This block joins a robot arm's elbow drive to the forearm tube. It turns with the drive and sees 2,800 Nm in normal work and 7,000 Nm for a moment.

Take the drive's axis as Z. Its output is a 110 mm round boss that ends at z = 4; the fixed housing round it ends at z = -2. The boss has eight M12 threads and four 12 mm dowels on an 82 mm circle, both evenly spaced, with one dowel on the X axis and each dowel midway between two threads. The dowels stand 10 mm out of it. The M12 × 30 screws go in from your far side, and a sealed cap will be made to suit that opening.

The tube's flange is 110 mm square and lies at x = 105, centred on z = 55, square to X. It has four M10 screws on an 86 mm square, reaching 15.5 mm in, and the 100 mm tube stands 3 mm proud of it. An 8 mm cable runs from the drive's centre into the tube. Rain and hosing; 30 a year.

At a 41 mm radius, 7,000 Nm means 171 kN round the bolt circle. Screw friction alone won't hold that, so the dowels share it. Their holes are 12.2 mm, to take up scatter between the two patterns, and retaining compound fills the gap.

The body is milled from 6061-T6 block, 110 mm thick to match the tube's flange. It widens slightly from that square face to a 64 mm radius round the axis. A 102 mm pocket from the far side clears the M12 heads, which reach 100 mm across, and leaves a 10 mm floor under them. The wall round the pocket is 13 mm, enough for six M4 threads for the cap.

The cable comes up through a 48 mm hole in the floor. It leaves by a 70 mm bore from the tube's face into the pocket. Both bores also take out weight at the end of a long arm.

CAD program (build123d, mm):

```python
"""Knuckle. The forearm's root: X toward its tube, Z away from the elbow's hub."""

import math
from types import SimpleNamespace as Sizes
from build123d import *

COVER_T = 6
JOINT_GAP = 2
PILOT = 4
LANE_ANGLE = 60
DISH_T = 5
BIG = Sizes(name="Arm", centres=100, drum=105, half=55, top=55, way=-1, cover=(5, 16, 12, 97), tube=(100, 5), flange=20, bolt=(10, 25, 43, 43), cap=(5, 92),
            ratio=59, case=180, case_t=11, case_bolt=(8, 20, 16, 0), waist=15, tail=150, rear=-19, input=70, sleeve=30, bore=24, seal=40,
            hub=110, hub_bolt=(12, 30, 8, 82), hub_pin=(12, 20, 4, 82), wall=14, room=-31, room_r=89, lane=(40, 12),
            module=3, teeth=57, face=20, wheel_bolt=(6, 16, 56), thrust=(15, 35, 11), shim=25, stub=(12, 9, 18), motor=(70, 200, 70, 5, 40), motor_screw=20)  # 7202
MID = Sizes(name="Wrist", centres=75, drum=88, half=55, top=55, way=1, cover=(5, 12, 12, 80), tube=(100, 5), flange=20, bolt=(10, 25, 43, 43), cap=(5, 77),
            ratio=29, case=136, case_t=9, case_bolt=(6, 16, 12, 15), waist=12, tail=110, rear=-6, input=70, sleeve=30, bore=24, seal=40,
            hub=60, hub_bolt=(6, 20, 6, 44), hub_pin=(8, 16, 6, 44), wall=12, room=-19, room_r=69, lane=(40, 12),
            module=2, teeth=64, face=16, wheel_bolt=(5, 12, 56), thrust=(12, 32, 10), shim=22, stub=(8, 6, 12), motor=(52, 175, 54, 5, 31), motor_screw=16)  # 7201
SMALL = Sizes(name="Boom", centres=62.5, drum=70, half=40, top=35, way=1, cover=(4, 12, 8, 64), tube=(55, 3), flange=12, bolt=(6, 16, 26, 31), cap=(4, 58),
              ratio=29, case=108, case_t=9, case_bolt=(4, 12, 12, 15), waist=13, tail=82, rear=-6, input=72, sleeve=42, bore=38, seal=52,
              hub=50, hub_bolt=(5, 20, 6, 28), hub_pin=(6, 14, 3, 38), wall=12, room=-20, room_r=59, lane=(21, 6),
              module=2, teeth=50, face=14, wheel_bolt=(4, 12, 62), thrust=(12, 32, 10), shim=22, stub=(8, 6, 12), motor=(32, 130, 35, 3, 20), motor_screw=16)  # 7201
for k in (BIG, MID, SMALL):
    k.lead_angle = math.asin(k.module / (2 * k.centres - k.module * k.teeth))
    k.lead = math.pi * k.module / math.cos(k.lead_angle)
    k.wheel_r = k.lead * k.teeth / math.tau
    k.worm_r = k.centres - k.wheel_r
    k.backlash = 0.05 * k.module
    k.worm_seat, k.journal = round(k.thrust[1] - 0.02, 2), round(k.thrust[0] + 0.01, 2)  # N7, m6
    k.seat = k.half + COVER_T - k.case_t
    k.dish = k.rear - 1
    k.floor = k.dish - DISH_T - 1
    k.spigot, k.code_ring = k.sleeve + 8, k.sleeve + 30
    k.mate = k.half + COVER_T + JOINT_GAP
    k.span = k.drum - 13
    k.lane_at = (k.centres - k.lane[0] * math.cos(math.radians(LANE_ANGLE)), -k.lane[0] * math.sin(math.radians(LANE_ANGLE)))
PIN_GAP = 0.2  # round a reducer's dowels in the link: it takes up the scatter of the two hole patterns, and retaining compound fills it
POCKET_D, JOINT_CAP = 102, (62.5, 56.5)
KNUCKLE_R = 64
PITCH = {3: 0.5, 4: 0.7, 5: 0.8, 6: 1, 8: 1.25, 10: 1.5, 12: 1.75}
TAP_DRILL = {3: 2.5, 4: 3.3, 5: 4.2, 6: 5, 8: 6.8, 10: 8.5, 12: 10.2}
CLEAR = {3: 3.4, 4: 4.5, 5: 5.5, 6: 6.6, 8: 9, 10: 11, 12: 13.5}
POINT = math.tan(math.radians(20))
UP = (0, 0, 1)
DOWN = (0, 0, -1)
AFT = (1, 0, 0)
RIGHT = (0, 1, 0)
CUT = Mode.SUBTRACT


def polar(r, angle, about=(0, 0)):
    return about[0] + r * math.cos(math.radians(angle)), about[1] + r * math.sin(math.radians(angle))


def at(x, y, z, way=UP, across=None):
    """A place whose Z points out of the face."""
    way = Vector(way).normalized()
    return Plane(origin=(x, y, z), x_dir=across or (RIGHT if abs(way.X) > 0.99 else Vector(AFT) - way * way.X), z_dir=way).location


def ring(r, count, z=0, phase=0, way=UP, on=Location()):
    return [on * at(*polar(r, phase + 360 * i / count), z, way) for i in range(count)]


def corners(x, y, z=0, way=UP, on=Location()):
    return [on * at(a * x, b * y, z, way) for a in (-1, 1) for b in (-1, 1)]


def wrap(circles):
    """For each circle (x, y, r), taken anticlockwise: the angles at which a taut band meets and leaves it."""
    leave = [math.degrees(math.atan2(b[1] - a[1], b[0] - a[0]) - math.acos((a[2] - b[2]) / math.dist(a[:2], b[:2]))) for a, b in zip(circles, circles[1:] + circles[:1])]
    return [(leave[i - 1], leave[i - 1] + (leave[i] - leave[i - 1]) % 360) for i in range(len(circles))]


def band(circles, plane=Plane.XY):
    """The sketch inside a taut band round circles."""
    turns = wrap(circles)
    with BuildSketch(plane) as s:
        with BuildLine():
            for c, (meet, leave), d in zip(circles, turns, circles[1:] + circles[:1]):
                if c[2]:
                    ThreePointArc(*[polar(c[2], a, c) for a in (meet, (meet + leave) / 2, leave)])
                Line(polar(c[2], leave, c), polar(d[2], leave, d))
        make_face()
    return s.sketch


def spun(points, places=(Location(),), mode=Mode.ADD):
    """Revolves a profile of (r, z) about the Z of each place."""
    solid = Solid.revolve(Face(Wire.make_polygon([(r, 0, z) for r, z in points])), 360, Axis.Z)
    add([place * solid for place in places], mode=mode)


def rod(d, z0, z1, places=(Location(),), mode=Mode.ADD):
    spun([(0, z0), (d / 2, z0), (d / 2, z1), (0, z1)], places, mode)


def holes(places, d, depth):
    rod(d, -depth, 0, places, CUT)


def seats(places, d, depth, lead=0.5):
    """A bore with a lead-in."""
    spun([(0, 0), (d / 2 + lead, 0), (d / 2, -lead), (d / 2, -depth), (0, -depth)], places, CUT)


def tapped(places, m, reach):
    """A blind thread for a screw that reaches so far in."""
    thread, core, r = reach + 2 * PITCH[m], reach + 4 * PITCH[m], TAP_DRILL[m] / 2
    spun([(0, 0), (m / 2, 0), (m / 2, -thread), (r, -thread), (r, -core), (0, -core - POINT * r)], places, CUT)


def hub_screws(k, z=0, way=UP, on=Location()):
    _, _, count, pcd = k.hub_bolt
    return ring(pcd / 2, count, z, 180 / count, way, on)


def hub_pins(k, z=0, on=Location()):
    _, _, count, pcd = k.hub_pin
    return ring(pcd / 2, count, z, on=on)


def tube_socket(k, face):
    """The pilot and the four threads for a tube's flange."""
    m, length, a, b = k.bolt
    seats([face], k.tube[0] + 0.4, PILOT)
    tapped(corners(a, b, on=face), m, length - k.flange + m + 0.5)


def hub_mount(face, depth):
    """Where a big reducer is bolted on: its pilot below face's Z, and the capped pocket for the screws from the other side."""
    back = face * at(0, 0, -depth, DOWN)
    seats([face], BIG.hub + 0.05, PILOT)
    seats([back], POCKET_D, depth - BIG.wall)
    holes([face], 2 * BIG.bore, depth)
    holes(hub_screws(BIG, on=face), CLEAR[BIG.hub_bolt[0]], BIG.wall)
    holes(hub_pins(BIG, on=face), BIG.hub_pin[0] + PIN_GAP, BIG.wall)
    tapped(ring(JOINT_CAP[1], 6, on=back), 4, 6)


KNUCKLE_FACE = at(BIG.drum, 0, MID.half, AFT)

with BuildPart() as p:
    extrude(band([(0, 0, KNUCKLE_R), (BIG.drum, -BIG.top, 0), (BIG.drum, BIG.top, 0)]), amount=2 * MID.half, dir=UP)
    hub_mount(at(0, 0, 0, DOWN), 2 * MID.half)
    tube_socket(BIG, KNUCKLE_FACE)
    holes([KNUCKLE_FACE], 70, BIG.drum - 30)

result = p.part
```
